Design the socket that holds an above-elbow arm prosthesis on the wearer's stump. Datum: elbow axis, x toward the hand, y to the front, z outward; the limb's centre line is y = 24. Angles run from outward to the front.

- Limb: 74 mm across plus 3 mm of foam on each side, from x = -186 to -110, then tapering. Its girth changes 5 mm a day.
- Elbow housing: face at x = -38, 68 x 64 mm oval; M4 inserts at y = 24 ± 14, z = ± 14; 4 mm dowels at z = ± 23. It passes on 12 N m about z.
- Two 50 x 1.5 mm straps, centred at x = -142.5, anchored near 25 and -11 degrees, pulled with 40 N.
- Three electrodes on M3 countersunk screws at (x, angle) -155, 80; -133, 100; -144, 136. Their 1.1 mm leads leave through an 8 mm grommet on the centre line.
- Spring post, M4 insert, at (-205, -2, 46), pulled with 37 N.
- Harness, fastened at (x, angle) -240, -56.

Sweat inside. 50 a year, each fitted to its wearer.

Each socket follows one limb, so it is printed, in PETG. It stands on its foot, and the bore then needs no support. The flaps do, as they start in the air above the cross cut, and so does the spring's boss outside. The support in the cut is broken out afterwards.

The wall is 3 mm and the bore 80 mm, for limb and foam. To follow the girth, an 18 mm slit runs down the inner side from the rim. A 3 mm cut across its root frees two flaps, which the straps draw in. The cut ends in 5 mm round holes, so that no crack starts there. The edges of the rim, slit, cut, window, vent and strap slots leave the printer square and would chafe the skin. So they are rounded by hand to a 1 mm radius, inside and out, which leaves 1 mm flat on the 3 mm wall. The cut has to be cleaned of its support in any case, and a strip of abrasive cloth drawn through it reaches its edges. No socket goes to its wearer before all these edges have been checked: with a radius gauge at the rim, slit and window, and by fingertip at the cut, vent and strap slots, which are too narrow for the gauge.

The floor is 5 mm thick. If the foot tips about its edge, 12 N m puts 12,000 × 48 / (2 × (48² + 20²)) = 107 N on each far screw. The dowels locate it.

A 24 mm hexagonal boss gives the post's insert its depth. Strap ends pass through slots beside their anchor angles. The leads lie in a groove 4.2 wide and 1.3 deep, bedded flush so the limb doesn't rub on them. There is also a window, a small vent and a 5 mm harness hole.

The model, in build123d:

```python
"""Socket."""

import math
from bisect import bisect
from itertools import accumulate
from build123d import *

FACE_X = Rot(0, 90, 0)
FACE_BACK = Rot(0, -90, 0)
FACE_UP = Rot(-90, 0, 0)


def around(x, angle, r, y=0):
    """A place on a limb's round, looking outward; the angle runs from the outer side toward the front."""
    return Pos(x, y, 0) * Rot(-angle, 0, 0) * Pos(0, 0, r)


def polar(r, angle):
    return r * math.cos(math.radians(angle)), r * math.sin(math.radians(angle))


def sunk(seats, depth):
    return [seat * Pos(0, 0, -depth) for seat in seats]


SLIP = 0.2  # printed pieces that push together, a side
CLEAR = {2.2: 2.6, 2.5: 2.9, 2.9: 3.4, 3: 3.4, 4: 4.5, 6: 6.2}
INSERT_LONG = {2.5: 4, 3: 4, 4: 8}
WEBBING_T = 1.5
SOCKET_Y, SOCKET_R, SOCKET_WALL, SOCKET_FOOT, SOCKET_FLOOR = 24, 43, 3, -38, 5
SOCKET_ROUND = (SOCKET_Y - SOCKET_R, SOCKET_Y + SOCKET_R, -SOCKET_R, SOCKET_R, 2)
FOOT_ROW = (SOCKET_FOOT, -10, 58, -32, 32, 2)
SOCKET_ROWS = [(-266, -15, 66, -41, 41, 2), (-240, -18, 68, -42, 42, 2), (-212, -19, 68, -43, 43, 2), (-186, *SOCKET_ROUND), (-140, *SOCKET_ROUND), (-110, *SOCKET_ROUND), (-88, -18, 59, -38, 38, 2), (-68, -16, 59, -35, 35, 2), (-50, -12, 61, -33, 33, 2), FOOT_ROW]
SOCKET_RIM = [(-90, -234), (-62, -250), (-32, -260), (-6, -261), (10, -247), (34, -219), (54, -202), (68, -214), (88, -222), (108, -206), (130, -180), (160, -174), (195, -175), (230, -190), (255, -216)]  # angle, x
SOCKET_WINDOW, WINDOW_ANGLE = [(-217, -18.5), (-215, -8), (-172, 17.5), (-172, -1), (-202, -15.5)], 35
SOCKET_VENT = [(-79, 5), (-79, 11), (-56, 10)]
HARNESS_AT = (-240, -56)  # x, angle
SLIT_X, SLIT_W = (-200, -105), 18  # the inner side is slit, so that the straps can draw it in
CROSS_CUT, CROSS_CUT_W = (102, 275), 3  # a cut across the slit's root, from angle to angle, frees two flaps
ANCHOR_AT, ANCHOR_AF = (-206, -3), 24
LEAD_GROOVE, LEAD_FAN = (4.2, 1.3), ((-119, -110), 74, 68)  # width and depth of their groove, and the x, first angle and wrap of the recess in which they part
LEAD_RUN = [(SOCKET_FOOT - SOCKET_FLOOR + LEAD_GROOVE[1] / 2, 56.5), (-50, 58.6), (-66, 56.6), (-88, 56.5), (-95, 58.2), (-103, 62.6), (-108, 64.2)]  # x, y along the wall
GROMMET = (8, 1.5, 5, 12, 1.8, 0.8)  # blind grommet: hole, panel, bore, flange, flange thickness, skin
GROMMET_SEAT = Pos(SOCKET_FOOT, SOCKET_Y, 0) * FACE_X
FOOT_SEATS = [Pos(SOCKET_FOOT - SOCKET_FLOOR, SOCKET_Y + y, z) * FACE_BACK for y in (-14, 14) for z in (-14, 14)]
FOOT_DOWELS = [Pos(SOCKET_FOOT - SOCKET_FLOOR + 0.5, SOCKET_Y, z) * FACE_X for z in (-23, 23)]
STRAP_X = -142.5
STRAP_W = 50
STRAP_SLOTS = (25, -11)
STRAP_FLAT = 2
STRAP_FOLD_R = SOCKET_WALL / 2 + 0.2
ELECTRODE_AT = [(-155, 80), (-133, 100), (-144, 136)]  # x, angle: two over the biceps and the reference
TAG_L = 10
ELECTRODE_SEATS = [around(x, angle, SOCKET_R - SLIP, SOCKET_Y) for x, angle in ELECTRODE_AT]
ELECTRODE_GRIP = SOCKET_WALL - 2 * SLIP
POST_Z = 46
UPPER_POST = (-205, -2)


def section(x, y0, y1, z0, z1, n, mid):
    """The outline across X at x: y0 to y1 wide at height mid, z0 to z1 high. n: 2 an ellipse, 3 full; (above, below) if they differ."""
    y, half, edges = (y0 + y1) / 2, (y1 - y0) / 2, []
    for high, power in zip((z1 - mid, z0 - mid), n if isinstance(n, tuple) else (n, n)):
        turns = [k * math.pi / 400 for k in range(401)]
        rise = [abs(math.sin(t)) ** (2 / power) if 0 < k < 400 else 0 for k, t in enumerate(turns)]
        fine = [Vector(x, y + half * math.copysign(abs(math.cos(t)) ** (2 / power), math.cos(t)), mid + high * r) for t, r in zip(turns, rise)]
        run = [0, *accumulate((b - a).length for a, b in zip(fine, fine[1:]))]
        spots = [(bisect(run, s := run[-1] * k / 12) - 1, s) for k in range(1, 12)]
        points = [fine[0], *(fine[i] + (fine[i + 1] - fine[i]) * ((s - run[i]) / (run[i + 1] - run[i])) for i, s in spots), fine[-1]]
        ways = [Vector(0, 0, way * high).normalized() * (run[-1] / 12) for way in (1, -1)]
        edges.append(Edge.make_spline(points, ways, parameters=list(range(13)), scale=False))
    return Wire(edges)


def rounded(row, depth, how):
    """Rows that close an end over depth: a "dome", or "flat" with an edge of that radius."""
    x, y0, y1, z0, z1, n, mid = row
    y, out = (y0 + y1) / 2, []
    for f in (1, 0.99, 0.97, 0.93, 0.87, 0.8, 0.7, 0.6, 0.5, 0.4, 0.3, 0.2, 0.12):
        size, edge = (f, 0) if how == "dome" else (1, depth * (1 - f))
        out.append((x - depth * (1 - math.sqrt(1 - f * f)), y + (y0 - y) * size + edge, y + (y1 - y) * size - edge, mid + (z0 - mid) * size + edge, mid + (z1 - mid) * size - edge, n, mid))
    return out


def even(rows):
    """Rows at even steps, on curves that pass through the given ones and never overshoot them."""
    flat = [(*r[:5], *(r[5] if isinstance(r[5], tuple) else (r[5], r[5])), r[6]) for r in rows]
    steps = [math.hypot(b[0] - a[0], max(abs(v - u) for u, v in zip(a[1:5], b[1:5]))) for a, b in zip(flat, flat[1:])]
    rates = [[(v - u) / h for u, v in zip(a, b)] for a, b, h in zip(flat, flat[1:], steps)]
    slopes = [rates[0], *([2 * p * q / (p + q) if p * q > 0 else 0 for p, q in zip(a, b)] for a, b in zip(rates, rates[1:])), rates[-1]]
    out, count = [], min(max(round(sum(steps) / 8), 18), 30)
    for i in range(count):
        s, k = i * sum(steps) / (count - 1), 0
        while k < len(steps) - 1 and s > steps[k]:
            s, k = s - steps[k], k + 1
        t, h = s / steps[k], steps[k]
        r = [(1 + 2 * t) * (1 - t) ** 2 * a + t * (1 - t) ** 2 * h * p + t * t * (3 - 2 * t) * b + t * t * (t - 1) * h * q for a, b, p, q in zip(flat[k], flat[k + 1], slopes[k], slopes[k + 1])]
        out.append((*r[:5], (r[5], r[6]), r[7]))
    return out


def body(rows, wall=0.0, end=None):
    """A smooth solid along X through rows; end: (depth, "dome" or "flat") closes its far end. With wall: the room inside, which runs past open ends."""
    rows = [(*r[:6], r[6] if len(r) > 6 else (r[3] + r[4]) / 2) for r in rows]
    if wall:
        near = [(rows[max(k - 1, 0)], rows[min(k + 1, len(rows) - 1)]) for k in range(len(rows))]
        rows = [(r[0], *(r[i] + wall * math.hypot(1, (b[i] - a[i]) / (b[0] - a[0])) * (1 if i % 2 else -1) for i in range(1, 5)), *r[5:]) for r, (a, b) in zip(rows, near)]
        rows[0], rows[-1] = (rows[0][0] - 1, *rows[0][1:]), (rows[-1][0] + (-wall if end else 1), *rows[-1][1:])
    if end:
        rows = rows[:-1] + rounded(rows[-1], max(end[0] - wall, 1), end[1])
    return Solid.make_loft([section(*r) for r in even(rows)])


def block(x, y, z, mode=Mode.ADD, at=Location()):
    """A box between two values on each axis."""
    with Locations(at * Pos(sum(x) / 2, sum(y) / 2, sum(z) / 2)):
        Box(abs(x[1] - x[0]), abs(y[1] - y[0]), abs(z[1] - z[0]), mode=mode)


def span(middle, size):
    return middle - size / 2, middle + size / 2


def boss(seats, d, low, high, mode=Mode.ADD):
    with Locations(*sunk(seats, -(low + high) / 2)):
        Cylinder(d / 2, high - low, mode=mode)


def bore(seats, d, low, high):
    boss(seats, d, low, high, Mode.SUBTRACT)


def countersinks(seats, d, grip):
    bore(seats, CLEAR[d], -grip - 0.5, 0)
    with Locations(*seats):
        Cone(d / 2, 1.12 * d, 0.62 * d, align=(Align.CENTER, Align.CENTER, Align.MAX), mode=Mode.SUBTRACT)
    bore(seats, 2.24 * d, 0, 1.5)


def insert_holes(seats, d, spare=1.5):
    bore(seats, d + 1, -INSERT_LONG[d] - spare, 0.6)


def outline(points, r=0, mode=Mode.ADD):
    face = Face(Wire.make_polygon(points))
    face = face if face.normal_at().Z > 0 else -face
    add(face.fillet_2d(r, face.vertices()) if r else face, mode=mode)


def band(start, heading, path, thick):
    """The edge of a bent strip. path: straight lengths and (angle, radius) bends to the right; the strip lies left of it."""
    at, right, left = Vector(*start), [], []
    for step in path:
        side = Vector(*polar(1, heading + 90))
        if isinstance(step, tuple):
            angle, r = step
            centre = at - side * r
            for edges, radius in ((right, r), (left, r + thick)):
                edges.append(Edge.make_three_point_arc(*[centre + Vector(*polar(radius, heading + 90 - angle * f)) for f in (0, 0.5, 1)]))
            heading -= angle
        else:
            for edges, off in ((right, 0), (left, thick)):
                edges.append(Edge.make_line(at + side * off, at + side * off + Vector(*polar(step, heading))))
        at = right[-1] @ 1
    face = Face(Wire([*right, Edge.make_line(at, left[-1] @ 1), *left, Edge.make_line(right[0] @ 0, left[0] @ 0)]))
    return face if face.normal_at().Z > 0 else -face


SOCKET_SECTION = Plane((0, SOCKET_Y, 0), x_dir=(0, 0, 1), z_dir=(-1, 0, 0))  # its angles are those of around()

slot, (wide, deep) = STRAP_FOLD_R + WEBBING_T + 0.8, LEAD_GROOVE
with BuildPart() as room:
    add(body(SOCKET_ROWS, SOCKET_WALL))
    split(bisect_by=Plane.YZ.offset(SOCKET_FOOT - SOCKET_FLOOR), keep=Keep.BOTTOM)
with BuildPart() as socket:  # the edges of its rim and openings are square here, and are rounded by hand to 1 mm after printing
    add(body(SOCKET_ROWS))
    with BuildSketch(Plane.XY.offset(POST_Z)):  # the lift spring's anchor
        with Locations(ANCHOR_AT):
            RegularPolygon(ANCHOR_AF / 2, 6, major_radius=False, rotation=20)
    extrude(amount=-POST_Z + 12, taper=-4)
    add(room.part, mode=Mode.SUBTRACT)
    rim = [Edge.make_spline([around(x, angle, r, SOCKET_Y).position for angle, x in SOCKET_RIM], periodic=True, parameters=[angle for angle, _ in SOCKET_RIM] + [SOCKET_RIM[0][0] + 360]) for r in (28, 56)]
    add(max(socket.solid().split(Face.make_surface_from_curves(*rim), Keep.ALL), key=lambda piece: piece.volume), mode=Mode.REPLACE)
    with BuildSketch(Plane(around(0, WINDOW_ANGLE, 25, SOCKET_Y))):
        outline(SOCKET_WINDOW, 1.5)
    extrude(amount=25, mode=Mode.SUBTRACT)
    with BuildSketch():
        outline(SOCKET_VENT, 0.8)
    extrude(amount=60, mode=Mode.SUBTRACT)
    bore([around(*HARNESS_AT, SOCKET_R, SOCKET_Y)], 5, -10, 5)
    with BuildSketch():
        edge = [(SLIT_X[0], SLIT_W / 2), (SLIT_X[1] - 6, SLIT_W / 2), (SLIT_X[1], SLIT_W / 2 + 6)]
        outline([(x, SOCKET_Y + way * y) for way in (1, -1) for x, y in edge[::way]])
    extrude(amount=-50, mode=Mode.SUBTRACT)
    with BuildSketch(Plane(around(SLIT_X[1], CROSS_CUT[0], SOCKET_R, SOCKET_Y) * FACE_UP)):
        Rectangle(CROSS_CUT_W, 20)
    revolve(axis=Axis((0, SOCKET_Y, 0), (-1, 0, 0)), revolution_arc=CROSS_CUT[1] - CROSS_CUT[0], mode=Mode.SUBTRACT)
    bore([around(SLIT_X[1], angle, SOCKET_R, SOCKET_Y) for angle in CROSS_CUT], CROSS_CUT_W + 2, -10, 5)  # round ends, from which no crack starts
    for angle, way in zip(STRAP_SLOTS, (-1, 1)):
        block(span(STRAP_X, STRAP_W + 1.5), (way * STRAP_FLAT, way * (STRAP_FLAT + slot)), (-8, 3), Mode.SUBTRACT, around(0, angle, SOCKET_R, SOCKET_Y))
    countersinks(ELECTRODE_SEATS, 3, SOCKET_WALL)
    for seat in sunk(ELECTRODE_SEATS, ELECTRODE_GRIP):  # lands for the solder tags
        block((-4.5, TAG_L + 1), span(0, 8), (-2, 0), Mode.SUBTRACT, seat)
    bore(FOOT_SEATS, CLEAR[4], -SOCKET_FLOOR - 1, 1)
    bore(FOOT_DOWELS, 4 + SLIP, -1, SOCKET_FLOOR)
    insert_holes([Pos(*UPPER_POST, POST_Z)], 4, 1)
    bore([GROMMET_SEAT], GROMMET[0], -SOCKET_FLOOR, 1)
    bore([GROMMET_SEAT], GROMMET[3] + 1, -SOCKET_FLOOR - 1, -GROMMET[1])
    with BuildSketch():  # the leads lie in this groove and recess, bedded flush in silicone
        run = [*LEAD_RUN, (LEAD_FAN[0][1] - 1, SOCKET_Y + SOCKET_R - SOCKET_WALL + deep / 2)]
        outline([(run[0][0] + deep / 2, SOCKET_Y), (run[0][0] + deep / 2, run[0][1]), *((x, y + deep / 2) for x, y in run), (run[-1][0], SOCKET_Y)])
    extrude(amount=wide / 2, both=True, mode=Mode.SUBTRACT)
    with BuildSketch(SOCKET_SECTION.offset(-LEAD_FAN[0][1])):
        end, r = LEAD_FAN[1] + LEAD_FAN[2], SOCKET_R - SOCKET_WALL - deep
        add(band(polar(r, end), end - 90, [(LEAD_FAN[2], r)], 2 * deep))
    extrude(amount=LEAD_FAN[0][1] - LEAD_FAN[0][0], mode=Mode.SUBTRACT)

result = socket.part
```
